When the load on a generator set jumps, its alternator's rotor swings about its steady speed, and currents in a cage of conductors in the pole faces must damp that swing. Each conductor runs through a hole of 8.05 mm in a laminated iron core 400 mm long, 149 mm from the axis, and connects with low resistance to a 3 mm copper plate on each end of the core, which has the same holes. The rotor turns at 1,500 rpm beside class H windings; sixteen conductors go into every set, which makes 4,800 a year.

What counts here is a low-resistance path from one end plate to the other. Copper ETP conducts well and brazes readily to the copper plates. Drawn rod already has the right section, so the bar is only sawn to length, which suits 4,800 a year.

The diameter is 8 mm. In a hole of 8.05 mm it slides in if the laminations line up, and the narrow gap in the plates draws in the braze.

Core and plates together measure 406 mm. The bar is 410 mm long, so 2 mm stands out at each end as a shoulder for the braze.

Strength doesn't govern. The bar weighs 0.18 kg and pulls outward with 0.18 × 157² × 0.149 = 660 N, but the iron supports it over almost its whole length. It therefore needs no head, groove or thread.

The model, in OpenSCAD:

```openscad
// Damper bar.

$fn = 96;

CORE_L = 400;
DAMPER_D = 8;
DAMPER_PLATE_T = 3;
DAMPER_L = CORE_L + 2 * DAMPER_PLATE_T + 4;

rotate([0, 90, 0])
    cylinder(d = DAMPER_D, h = DAMPER_L, center = true);
```
